Inside a robot joint a plate closes the gear and holds the motor shaft's rear bearing. Heights are from the joint's output seam; 12,000 are needed a year.

- Below: the gear's rim, 86 to 110 mm across, at 37 mm. Inside it a thin steel diaphragm flexes at the same height and must not rub.
- Above: the housing's web at 43 mm, in a bore of 110.02 mm that is true to the motor.
- Ten M4 screws on a 102 mm circle, the first at 18°, clamp gear and plate to the web with about 3.7 kN each. An encoder lead passes at 0° on that circle.
- Bearing: 42 mm outside, 7 mm wide, from 35 to 42 mm, centred on the housing bore within a few hundredths. Retaining compound fixes its outer ring in the plate.
- An O-ring, 90 × 1.5 mm, keeps the grease in.
- The rotor hub turns above: 32.8 mm across from 42 mm, 43 mm across from 44 mm.

This is a flat disc with a short hub, holes and shallow grooves, all open along one axis. At 12,000 a year that suits pressing and sintering in steel, which also stands the screws' clamping. Pressing alone is not true enough for a bearing, so the bore is finished afterwards, and the face and rim are ground.

The ground 110 mm rim centres the plate in the housing with 0.01 mm of play a side, and the bearing's bore has the same. The disc fills the 6 mm between gear and web. The bearing needs 7 mm and a shoulder, so a 48 mm hub reaches 2 mm down into the gear. A 1 mm lip at the top stops the outer ring and leaves the rotor hub free.

On the underside a relief 0.5 mm deep gives the diaphragm air, and a groove 2 mm wide and 1.2 mm deep squeezes the O-ring by a fifth. Both have sloping sides so that the punch withdraws. The relief runs out to 87 mm across, 0.5 mm a side past the inner edge of the gear's rim; if it ended at 84 mm, 1 mm a side short of that edge, the plate would rub on the diaphragm's outer edge. This still leaves a 1 mm land beside the O-ring's groove. Eleven equal 4.5 mm holes take the screws and the lead.

The model, in build123d:

```python
"""Large end plate."""

import math
from types import SimpleNamespace as Sizes
from build123d import *

SNUG = 0.01
LEAD = 0.5  # lead-in chamfer
CLEARANCE = {2: 2.4, 2.5: 2.9, 3: 3.4, 4: 4.5, 6: 6.6, 8: 8.5}
LARGE_SEAM = Sizes(name="Large", r=58, gap=13.8, rim=47, neck=43, half=2.7, band=42.5, pilot=31, bore=27, spigot=6, shoulder=6.5, cove=1.5,
                   teeth=16, odd=2.5, root=0.9, face=0.6, tip=-1.1, apex=-1.6, clamp_bore=44.6, clamp_r=56.6, clamp_w=12, screw=4, screw_l=16, screw_r=52, seat=6)
LARGE = Sizes(
    name="Large", seam=LARGE_SEAM, wall=4, blend=22, rim=35, slant=25,  # housing; rim and cap are measured from the port's axis
    cap_top=64, cap_tilt=12, cap_dome=400, cap_edge=11, cap_draft=1.5, post_r=50, posts=(45, 135, 225, 315), cap_posts=(25, 15, 15, 25),
    gear="strain wave reducer, hat type 25 with crossed roller bearing, 200 and 202 teeth, 67 N m at 2000 rpm, mean 108 N m, peak 157 N m, momentary 284 N m",
    flange_top=11, ring_low=9, gear_low=15, hat_low=34, hat_top=37, seat=43, web=7, deck=77,  # heights
    gear_r=55, race_r=42, roller=5, rollers=36, ring_r=41, pitch_r=32, seal_r=46, seal_h=5, cam=(13, 22), ball=6, balls=23,  # gear
    bolt=4, bolt_l=35, bolt_r=51, bolts=10, out_l=12, out_r=36.6, outs=16, out_seat=3.5,  # gear and flange screws
    front=(20, 26, -2.5, 7), rear=(15, 21, 35, 7), cam_r=16.5, bore_r=11.5, liner_r=10.5, gasket=(90, 1.5),  # shaft; bearings: radii, z, width
    motor="frameless servo motor set 76 x 22, 16 poles, 48 V, 1.6 N m, peak 4.5 N m, 0.11 N m/A, 3100 rpm",
    stator_r=38, air_r=26, rotor_r=20, stack=(50, 72), coil=5, poles=16,  # motor
    star_r=42.4, star_hub=25, washer_r=21, key=(4, 1.2), clip=(14.3, 1.5),  # clutch of the brake: at a friction of 0.15 it slips at 1.7 N m
    wave=Sizes(radii=(15.5, 19.4), t=0.45, count=5.5, force=320, high=5.5, free=7.9),  # that is 170 N m at the joint, 1.6 times the level arm with its load
    code_r=24, magnet_bore=16.5, sensor_at=190,  # code ring
    brake_r=44.5, brake_at=180, pin_d=6, pin_l=22, pin_head=10, pin_rib=14,  # brake pin
    board_r=53.4, board_flat=44, tie_at=12, shaft_plug=(29, -3), port_plug=(25, 21), fused_plug=(4, -44), motor_plug=(17.5, -25), reader_plug=(38, 0), plug_h=22, clip_at=315, clip_post=15, clip_d=4,  # board
    phase_wire="AWG16 silicone", phase_amps=14.5, rated=108, peak=150)  # 14.5 A x 0.11 N m/A x 101 x 2/3 in the gear; 20 A at the peak
GROOVE_DRAFT, PUNCH_LAND = 6, 0.25  # sintered end plates
DOWN = (Align.CENTER, Align.CENTER, Align.MAX)


def polar(r, angle):
    return r * math.cos(math.radians(angle)), r * math.sin(math.radians(angle))


def circle_of(r, count, start=0):
    return [polar(r, start + 360 * k / count) for k in range(count)]


def eased(corners):
    """Corners (u, v), (u, v, chamfer) or (u, v, 0, radius) as points, each with the centre of the arc that leads to it, or None."""
    path = []
    for before, corner, after in zip(corners[-1:] + corners, corners, corners[1:] + corners[:1]):
        point = Vector(corner[:2])
        if len(corner) == 2:
            path.append((point, None))
            continue
        back, on = ((Vector(other[:2]) - point).normalized() for other in (before, after))
        half = math.acos(back.dot(on)) / 2
        leg = corner[2] or corner[3] / math.tan(half)
        centre = None if corner[2] else point + (back + on).normalized() * (corner[3] / math.sin(half))
        path += [(point + back * leg, None), (point + on * leg, centre)]
    return path


def outline(corners, plane=Plane.XZ):
    path = eased(corners)
    with BuildSketch(plane) as sketch:
        with BuildLine():
            for (start, _), (end, centre) in zip(path[-1:] + path, path):
                if centre is None:
                    Line(start, end)
                else:
                    ThreePointArc(start, centre + ((start + end) / 2 - centre).normalized() * (end - centre).length, end)
        make_face()
    return sketch.sketch


def turned(corners, at=Location(), mode=Mode.ADD, arc=360):
    revolve(at * outline(corners), Axis.Z.located(at), arc, mode=mode)


def drilled(d, depth):
    Cylinder(d / 2, depth, align=DOWN, mode=Mode.SUBTRACT)


def from_above(spots, z):
    return [Pos(x, y, z) for x, y in spots]


def gear_bolts(s):
    return circle_of(s.bolt_r, s.bolts, 180 / s.bolts)


def end_plate_underside(s):
    hub = s.rear[1] + 3
    return [(hub, s.rear[2]), (hub, s.hat_top), (s.gear_r, s.hat_top), (s.gear_r, s.seat - LEAD), (s.gear_r - PUNCH_LAND, s.seat - LEAD), (s.gear_r - PUNCH_LAND - LEAD, s.seat)]


def end_plate_bore(s):
    _, outer, low, width = s.rear
    return [(outer + SNUG, low, LEAD), (outer + SNUG, low + width), (outer - 1.2, low + width), (outer - 1.2, s.seat)]


def end_plate_grooves(s):
    """Inner radius, outer radius and depth: relief over the flexspline's diaphragm, groove of the gasket."""
    middle = sum(s.gasket) / 2
    return [(s.rear[1] + 3.5, s.race_r + 1.5, 0.5), (middle - 1, middle + 1, 0.8 * s.gasket[1])]  # the diaphragm flexes out to race_r + 1


s = LARGE

with BuildPart() as plate:
    turned([*end_plate_underside(s), *end_plate_bore(s)[::-1]])
    for inner, outer, depth in end_plate_grooves(s):
        lean = depth * math.tan(math.radians(GROOVE_DRAFT))
        turned([(inner - lean, s.hat_top), (outer + lean, s.hat_top), (outer, s.hat_top + depth), (inner, s.hat_top + depth)], mode=Mode.SUBTRACT)
    with Locations(from_above([*gear_bolts(s), (s.bolt_r, 0)], s.seat)):
        drilled(CLEARANCE[s.bolt], s.seat)

result = plate.part
```
